Customers add memory to a processor card by hand, and each card has four places for it (12,000 a year). The socket stands upright on the board and takes a 240-contact DDR2 module, 133.35 mm long and 1.27 mm thick, with contacts at 1 mm pitch on both faces and a notch 1.6 mm wide and 3.8 mm high, 4 mm off its middle; the module's lower edge rests 3 mm above the board. At each end a 3 mm wide latch turns about a pivot 1.95 mm beyond the module and 6 mm above the board. Cooling air flows along the module, and the next socket is at least 12.5 mm away, middle to middle.

The module needs guiding at its ends and gripping along its foot, and little else should stand in the air. So the body is a low bar, 141 × 6.4 × 7 mm, with a tower 16 mm high at each end. It is a bought moulding in glass-filled PBT.

The slot is 1.47 mm wide from the towers' tops down to the seat, 0.2 mm more than the module, so it drops in easily. Only the contacts grip the module. The stiff plastic can't: a slot closed to 1.23 mm would be 0.04 mm too narrow for the module to reach its seat. There is a pocket for each of the 120 contact pairs, and it runs down through all 7 mm of the bar, so that the contacts can spring into the slot and reach the board. The module's edge rests on the 0.5 mm ribs between the pockets. The contacts themselves are not drawn. They must stand about 0.7 mm apart when free, so that each gives about 0.3 mm. At 1.23 mm apart each would give only 0.02 mm, and a module at the thin end of its ±0.1 mm tolerance, 1.17 mm, would lie loose.

A key 1.4 mm wide stands at 4 mm off the middle and stops a module turned end for end. It is 6.5 mm high, 0.3 mm short of the notch's top, so the module seats on its edge and not on the key.

Slots 3.2 mm wide through the tower ends hold the 3 mm latches upright. A slot alone would let its latch fall out of the open end, so both its walls have a 1.5 mm bearing hole, 6 mm above the board and 68.6 mm from the socket's middle, for studs on the latch's sides. The latch's designer is asked for these studs, 1.4 mm thick and 0.6 mm long. So near their root the slot's walls are too stiff to spring apart, so the latch has to give instead: its designer is also asked for a slit 1.2 mm wide, from the latch's foot 8 mm up, which lets each half pinch in by the 0.5 mm that the studs need to enter.

CAD program (CadQuery, mm):

```python
"""Memory socket. 240-pin DDR2 socket with a tower at each end."""

import cadquery as cq

DIMM_L = 133.35
DIMM_T = 1.27
DIMM_SEAT = 3
DIMM_KEY, DIMM_PINS = 4, [i - 61.5 + 4 * (i > 63) for i in range(120)]  # 64 contacts before the key and 56 behind it, at a pitch of 1
LATCH_X, LATCH_Z = 1.95, 6  # a latch's pivot, from the module's end and the board

socket = (
    cq.Workplane("XY")
    .rect(141, 6.4)
    .extrude(7)
    .rarray(134, 1, 2, 1)
    .rect(7, 6.4)
    .extrude(16)
)

slot = cq.Workplane("XY", origin=(0, 0, DIMM_SEAT)).rect(DIMM_L + 0.3, DIMM_T + 0.2).extrude(16 - DIMM_SEAT)
# a pocket for each pair of contacts, through the bar to the board
pockets = (
    cq.Workplane("XY")
    .pushPoints([(x, 0) for x in DIMM_PINS])
    .rect(0.5, 3.6)
    .extrude(7)
)
end_slots = (
    cq.Workplane("XY", origin=(0, 0, 4))
    .rarray(141, 1, 2, 1)
    .rect(141 - DIMM_L - 0.3, 3.2)
    .extrude(16 - 4)
)
# bearing holes for the studs on the latches' sides
bearings = (
    cq.Workplane("XZ", origin=(0, 6.4 / 2, LATCH_Z))
    .rarray(DIMM_L + 2 * LATCH_X, 1, 2, 1)
    .circle(1.5 / 2)
    .extrude(6.4)
)
key = cq.Workplane("XY", origin=(DIMM_KEY, 0, 0)).rect(2 * 0.7, 3).extrude(6.5)

result = socket.cut(slot).cut(pockets).cut(end_slots).cut(bearings).union(key)
```
